Two gas springs carry the rear lid of a tow tractor, one on each side. Each pushes against the frame through a ball stud, and this part holds the stud.

- It stands on a horizontal steel plate. The stud's axis is 22 mm above the plate and 17 mm ahead of its rear edge.
- The stud's M6 thread is 10 mm long. Its seat faces the vehicle's middle, 292 mm from the centre plane; the ball sits 9 mm further in.
- A sheet guard begins 302 mm from the centre plane, and ends 8 mm ahead of the stud's axis.
- Each spring pushes with 60 N. When someone leans on the open lid with 100 N, one spring may pull up with 640 N.
- Left and right take the same part, 40 a year.

Between the stud's seat and the sheet guard there are only 10 mm, so the lug is a flat plate on edge. Laser-cut S235, 8 mm thick, leaves 2 mm free and gives the stud a full thread.

The ball hangs 13 mm from the middle of the plate, so the 640 N pull bends the lug sideways: 640 × 13 = 8.3 N·m. Across a width of 20 mm that makes 39 MPa, and the direct pull adds 4 MPa.

The top is a half circle of 10 mm radius round the tapped hole. Below it the sides run straight down to a 20 mm foot, which is welded to the plate. With a plain, symmetrical outline, one lug serves both sides.

CAD program (CadQuery, mm):

```python
"""Rear spring lug, drawn lying flat. Origin on the stud's axis, in one face; y is up as fitted, z runs through the thickness.
REAR_ANCHOR is the stud's place, back from the vehicle's nose and up from the floor; DRIVE_TOP is the height of the plate that the lug stands on."""

import cadquery as cq

PLATE = 8
DRIVE_PLATE_Z = 120
DRIVE_TOP = DRIVE_PLATE_Z + PLATE
STUD_THREAD = (6, 10)
SPRING_LUG_R = 10
REAR_ANCHOR = (903, 150)


def lug_outline(radius, drop):
    return (
        cq.Workplane("XY")
        .moveTo(-radius, 0)
        .threePointArc((0, radius), (radius, 0))
        .lineTo(radius, -drop)
        .lineTo(-radius, -drop)
        .close()
    )


result = (
    lug_outline(SPRING_LUG_R, REAR_ANCHOR[1] - DRIVE_TOP)
    .extrude(PLATE)
    .cut(cq.Workplane("XY").circle(STUD_THREAD[0] / 2).extrude(PLATE))
)
```
